This cover closes a 1000 V DC breaker's front, over arcing poles at x ±17.5. Datum (mm): x from centre line, u from lower end, h from panel.
- Rear half: 76×180, joint h 70; 3.5×22 screws at x ±34, u 27/153 and x 0, u 11/169.
- Its lips, up to 1.8 thick, enter the cover: 4 mm high at x ±34.1, u 51–146, at x ±30, u 26–33 and at x −1, u 51–66 and 82–93; 9.5 mm high at x −1, u 92.5–154.
- M4 panel screws, 8 mm heads: x 0, u 19.5/160.5.
- M8 terminal bolts, 16 mm washers: u 9.5/170.5, from the front.
- Chute tops: h 86.
- Crossbar: Ø12, u 74, h 30, in a 13.2 slot open to h 70 between poles.
- Trip bar: Ø5, u 41, h 70.
- Trip button: Ø3.8 stem, x −25.8, u 51.7.
- Toggle skirt: 30 wide about x 17.5; swings about u 75.5, h 64, at 34.5 radius.
- Calibration screws, 5.5 nuts: h 81, from below; plugs are glued into the ports afterwards.
- Later remote trip: 28.5×27×14, pressing a paddle at x −25.8, u 62; wires leave left.
- Face cover: on h 92; 2.9×13 screws, 9 mm deep, x 0/±31.4, u 39.7/115.5.
- Yearly: 50,000.

Arcs burn under this cover, so it is moulded in BMC, a thermoset that insulates and doesn't melt. Draft is mostly 0.5 to 1 degree.

The roof is 3 mm thick. The face screws need 9 mm of hold, so 7 mm bosses hang below it. A tongue reaches 36 mm below the joint and fills the slot above the crossbar, which would otherwise let arc gas pass between the poles.

On the centre line, the case and panel screws are only 8.5 mm apart. Two round wells would leave hardly any wall between them, so one oblong pocket, 8.6 mm wide, serves both screws. The terminal mouths are 17 mm wide, to pass the 16 mm washers.

Calibration ports of 10 mm leave room for a socket round the lock nuts. The pocket for the remote trip is 14.5 mm deep. Its floor stays shut until needed: over the paddle, a 4 mm knock-out is thinned to 0.7 mm.

CAD program (CadQuery, mm):

```python
"""Middle cover."""

import math

import cadquery as cq

DRAFT, PLAY = 0.5, 0.2
WIDTH, LENGTH, SEAM, TOP = 76, 180, 70, 92
CEILING = 89
POLE = 17.5
POLES = (-POLE, POLE)
ROOM_W = 31.4
ROOM_END = 33
BAY_W = 23.3
MOUTH_W, MOUTH_END, MOUTH_H = 17, 17.7, 78
GROOVE = [(-1.7, -1), (1.7, -1), (2.4, 4.2), (-2.4, 4.2)]  # dovetail for pole barriers
GROOVES_X = (-38.3, 0, 38.3)
EDGE_SCREWS = [(x, u) for x in (-34, 34) for u in (27, LENGTH - 27)]
CASE_SCREWS = EDGE_SCREWS + [(0, 11), (0, LENGTH - 11)]
CASE_SEAT, NOTCH_W, POCKET_W = 81.5, 7.6, 8.6
MOUNTS = [(0, 19.5), (0, LENGTH - 19.5)]  # two ISO 7045 M4 panel screws, whose heads pass through the wells
MOUNT_WELL = 8.4
LIP_H, CHUTE_LIP_H = 4, 9.5
LIPS = [(-35, -33.2, 51, 146, LIP_H), (33.2, 35, 51, 146, LIP_H),
        (-30.85, -29.15, 26, ROOM_END, LIP_H), (29.15, 30.85, 26, ROOM_END, LIP_H),  # between the live armatures and the edge screws
        (-1.8, -0.1, 51, 66, LIP_H), (-1.8, -0.1, 82, 93, LIP_H), (-1.8, -0.1, 92.5, 154, CHUTE_LIP_H)]
GATE_U = 24.5
GATE_T = 2
VENT_U = 147.6
PORT_D = 10
WIREWAY, WIREWAY_H, SLIT, SLIT_H = (60.5, 86.5), 80, (64.5, 82.5), 77.5
BEZEL = (54, 101.3)
FACE_SCREWS = [(x, u) for u in (39.7, 115.5) for x in (-31.4, 0, 31.4)]
BUTTON = (-25.8, 51.7)
WELL_H = 83.5
CHEEK_H = 86
BARRIER_U = 109
BARRIER_T = 2
PIVOT = (75.5, 64)
SHAFT = (74, 30)
BAR = (41, SEAM)
JOURNAL = 12
BAR_D = 5
ADJUST_H = 81
ADJUST_U = 27
POST = (-30.3, 51)
PADDLE_T = 2.4


# Each profile is a function that draws its sketch, grown by g on every side.
def pane(w, l, r=0):
    def draw(g):
        sketch = cq.Sketch().rect(w + 2 * g, l + 2 * g)
        return sketch.vertices().fillet(r + g) if r else sketch
    return draw


def rect(x0, x1, y0, y1, r=0):
    centre = cq.Location(cq.Vector((x0 + x1) / 2, (y0 + y1) / 2, 0))
    return lambda g: pane(x1 - x0, y1 - y0, r)(g).moved(centre)


def disc(d):
    return lambda g: cq.Sketch().circle(d / 2 + g)


def oval(l, w, angle=0):
    return lambda g: cq.Sketch().slot(l - w, w + 2 * g, angle=angle)


def dovetail(g):
    (x0, y0), (x1, y1) = GROOVE[1:3]
    slope = (x1 - x0) / (y1 - y0)
    side = g * math.hypot(1, slope)
    low, high = x0 - slope * g + side, x1 + slope * g + side
    return cq.Sketch().polygon([(-low, y0 - g), (low, y0 - g), (high, y1 + g), (-high, y1 + g), (-low, y0 - g)])


def prism(profile, start, end, taper, *places, plane="XY"):
    """Drafted prisms between two levels; a positive taper narrows them on the way."""
    height = end - start
    grow = -abs(height) * math.tan(math.radians(taper))
    solid = (
        cq.Workplane()
        .placeSketch(profile(0), profile(grow).moved(cq.Location(cq.Vector(0, 0, height))))
        .loft(ruled=True)
        .val()
    )
    return (
        cq.Workplane(plane)
        .workplane(offset=start)
        .pushPoints(places or [(0, 0)])
        .eachpoint(lambda loc: solid.moved(loc), True)
    )


def at_ends(u, xs=POLES):
    return [(x, v) for v in (u, LENGTH - u) for x in xs]


def at_poles(u, sides=(0,)):
    return [(x + s, u) for x in POLES for s in sides]


def seat(centre, d, reach):
    return cq.Workplane("YZ").pushPoints([centre]).circle(d / 2 + PLAY).extrude(reach, both=True)


def lanes(width, end, r=0):
    """A strip along each pole that stops short of both ends of the case."""
    return prism(pane(width, LENGTH - 2 * end, r), SEAM, CEILING, DRAFT, *at_poles(LENGTH / 2))


grooves = prism(dovetail, SEAM, TOP, -DRAFT, *[(x, 0) for x in GROOVES_X])

body = (
    prism(pane(WIDTH, LENGTH), SEAM, TOP, DRAFT, (0, LENGTH / 2))
    .faces(">Z").edges().fillet(0.5)
    .cut(grooves)
    .cut(grooves.rotate((0, LENGTH / 2, 0), (0, LENGTH / 2, 1), 180))
    .cut(lanes(ROOM_W, ROOM_END, 0.8))
    .cut(lanes(BAY_W, GATE_U + GATE_T / 2, 1))
    .cut(prism(pane(MOUTH_W, 2 * MOUTH_END, 1.5), MOUTH_H, TOP, -DRAFT, *at_ends(0)))
    .cut(prism(pane(BAY_W, 2 * MOUTH_END + 1, 1), SEAM, MOUTH_H, DRAFT, *at_ends(0)))
)

# screw bosses, the chutes' walls, hold-downs and guides, crossbar cap, trip bar stop
body = (
    body
    .union(prism(disc(7), CEILING, 80, 1, *FACE_SCREWS))
    .union(prism(pane(68, BARRIER_T), SEAM, CEILING, -DRAFT, (0, BARRIER_U)))
    .union(prism(pane(68, GATE_T + 1), SEAM, CEILING, -DRAFT, (0, VENT_U + 0.6)))
    .union(prism(pane(68, 2.4), CEILING, CHEEK_H + 0.1, DRAFT, (0, 124), (0, 138)))
    .union(prism(pane(3, 8), CEILING, CHEEK_H - 2.5, 8, *at_poles(131, (-15.3, 15.3))))
    .union(prism(pane(3.6, JOURNAL + 0.9), SEAM, SHAFT[1] + 4, DRAFT, (0, SHAFT[0])))
    .union(prism(rect(-34, -29.5, POST[1] - 1.5, POST[1] + 1.5), CEILING, SEAM + PADDLE_T / 2, DRAFT))
    .cut(seat(SHAFT, JOURNAL, 3))
    .cut(seat(BAR, BAR_D, 35.7))
)
for x0, x1, u0, u1, high in LIPS:
    body = body.cut(prism(rect(x0 - PLAY, x1 + PLAY, u0 - PLAY, u1 + PLAY), SEAM, SEAM + high + PLAY, 1))
body = (
    body
    .cut(prism(pane(ROOM_W - 0.4, 49.4, 1), CEILING, TOP, -1, (POLE, PIVOT[0])))  # for the lever and the toggle's skirt
    .union(prism(rect(33.3, 35, *BEZEL), TOP, TOP + LIP_H, 1))  # bars the way from the lever to the face cover's joint
)

# calibration ports, accessory pocket with a knock-out over the trip bar, and button well
body = (
    body
    .cut(prism(disc(PORT_D), MOUTH_END - 1, ADJUST_U, 1, *[(ADJUST_H, x) for x in POLES], plane="ZX"))
    .union(prism(rect(-34, -1, WIREWAY[0] - 4, WIREWAY[1] + 4), CEILING, SLIT_H - 2.5, 1))
    .union(prism(rect(-34, BUTTON[0] + 5, BUTTON[1] - 4.8, WIREWAY[0], 1), CEILING, WELL_H - 2, 1))
    .cut(prism(rect(-33.3, -4, WIREWAY[0] - 1, WIREWAY[1] + 1, 0.8), TOP, SLIT_H, DRAFT))
    .cut(prism(disc(4), SLIT_H, SLIT_H - 1.8, 5, (BUTTON[0], WIREWAY[0] + 1.5)))
    .cut(prism(rect(-36.6, -34.8, WIREWAY[0] - 1.7, WIREWAY[1] + 1.7), TOP, WIREWAY_H, DRAFT))
    .cut(prism(rect(-40, -30, *WIREWAY), TOP, WIREWAY_H, DRAFT))
    .cut(prism(rect(-40, -30, *SLIT), WIREWAY_H, SLIT_H, 1))
    .cut(prism(disc(6.3), TOP, WELL_H, DRAFT, BUTTON))
    .cut(prism(disc(4.3), WELL_H, WELL_H - 2, 1, BUTTON))
)

# screw notches, oblong pockets and holes
notches = [(x + (4 if x > 0 else -4), u) for x, u in EDGE_SCREWS]
result = (
    body
    .cut(prism(oval(NOTCH_W + 8, NOTCH_W), CASE_SEAT, TOP, -DRAFT, *notches))
    .cut(prism(oval(POCKET_W + 8.3, POCKET_W, angle=90), CASE_SEAT, TOP, -DRAFT, *at_ends(15.3, [0])))
    .cut(prism(disc(MOUNT_WELL), CASE_SEAT, SEAM, -DRAFT, *MOUNTS))
    .cut(prism(disc(4), CASE_SEAT, SEAM, DRAFT, *CASE_SCREWS))
    .cut(prism(disc(2.5), TOP, TOP - 10, DRAFT, *FACE_SCREWS))
)
```
